A rehabilitation glove's air hose plugs into its table unit here. Datum: the plug's shoulder, z pointing out of the unit, in mm.

- Plug nose: 7.6 across, reaching to z = −10.5. Its O-ring, 5.5 × 1.5 in a groove 5.5 across, sits at −7.5.
- Plug latches: two springy arms 12.4 apart, with hooks 10.4 apart that catch at z = −2.5.
- Unit wall: 2 thick, from z = −7.25 to −9.25, with an 11.9 hole that is split between two shells, 2 above its centre.
- Inner tube: soft silicone, 2.5 bore, 5 outside, ending at z = −13.6 on the axis.
- Air from −60 to +120 kPa. The plug must hold against it, yet come out below 25 N of pull.
- Plugged and unplugged by hand, indoors. 20,000 a year.

The plug must click in, stay in under pressure and still give way to a tug, so the outside of the snout does the latching and the inside only seals.

The bore is 7.8 mm at the O-ring. That leaves 1.15 mm for a 1.5 mm cord, a squeeze of 23%. The mouth opens to 8.8 mm so that the ring isn't cut on entry. Air pushes the plug out with 0.12 MPa × 48 mm² = 5.7 N.

Against that, a bead stands 0.6 mm proud of the snout's 10.4 mm neck. Its front slopes at 30° for easy entry. Its back slopes at 55°, steep enough to hold and still a ramp that lets the hooks ride off. The release force has to be measured.

Acetal suits the sliding hooks. It is injection moulded, with a side core from each end for bore and air passage. Two flanges, 16 and 14 mm across and 2.6 mm apart, straddle the wall, so the closing shells trap the part without screws. The inner tube pushes onto a 3.3 mm stub with a 3.7 mm barb.

CAD program (FreeCAD, mm):

```python
"""Hose socket. The plug latches behind the bead on its snout; the shells' wall lies between its two flanges."""

import math
import FreeCAD as App
import Part
from FreeCAD import Vector

WALL = 2
PLAY = 0.15
STUB_D = 3.2
STUB_BARB = 0.2
STUB_BORE = 1.8
STUB_L = 6
SOCKET_BORE, SOCKET_D, FLANGE_D, FLANGE_T, SOCKET_DEPTH, SNOUT_L = 7.8, 11.6, 16, 1.6, 11.5, 5.5
RING_AT = 7.5
CATCH, CATCH_AT, LEAD_IN, LET_GO = 0.6, 1.8, 30, 55  # the bead on the socket's snout: its height, where it falls back, and its two slopes


def revolved(points):
    """The solid inside (radius, z) points."""
    profile = [(0, points[0][1]), *points, (0, points[-1][1]), (0, points[0][1])]
    face = Part.Face(Part.makePolygon([Vector(r, 0, z) for r, z in profile]))
    return face.revolve(Vector(0, 0, 0), Vector(0, 0, 1), 360)


SOCKET_END = SOCKET_DEPTH + 1.6
RISE, FALL = (CATCH / math.tan(math.radians(slope)) for slope in (LEAD_IN, LET_GO))


def socket_bore(past=0.1):
    return revolved([(SOCKET_BORE / 2 + 0.5, past), (SOCKET_BORE / 2 + 0.5, 0), (SOCKET_BORE / 2 + 0.05, -1), (SOCKET_BORE / 2, 1 - RING_AT), (SOCKET_BORE / 2, -RING_AT - 1), (SOCKET_BORE / 2 - 0.03, -SOCKET_DEPTH)])


def socket_passage(past=0.1):
    return revolved([(STUB_BORE / 2 - 0.1, -SOCKET_DEPTH), (STUB_BORE / 2 - 0.05, -SOCKET_END - STUB_L - 0.5), (STUB_BORE / 2 - 0.05, -SOCKET_END - STUB_L - 0.5 - past)])


outer, lean, tip = SNOUT_L + FLANGE_T, 0.05, SOCKET_END + STUB_L + 0.5
inner, neck = outer + WALL + 4 * PLAY, SOCKET_D / 2 - CATCH
part = revolved([(neck, 0), (SOCKET_D / 2, -RISE), (SOCKET_D / 2, -CATCH_AT), (neck, -CATCH_AT - FALL), (neck, -SNOUT_L), (FLANGE_D / 2, -SNOUT_L - 0.3), (FLANGE_D / 2, lean - outer), (SOCKET_D / 2, -outer),
                 (SOCKET_D / 2, -inner), (FLANGE_D / 2 - 1, -inner - lean), (FLANGE_D / 2 - 1, -inner - FLANGE_T + lean), (SOCKET_D / 2, -inner - FLANGE_T), (SOCKET_D / 2, -SOCKET_END + 0.3),
                 (STUB_D / 2 + 0.05, -SOCKET_END), (STUB_D / 2 + 0.05, 2.1 - tip), (STUB_D / 2 + STUB_BARB + 0.05, 2 - tip), (STUB_D / 2 + 0.05, -tip)])
part = part.cut(socket_bore()).cut(socket_passage())

result = part
Part.show(result)
```
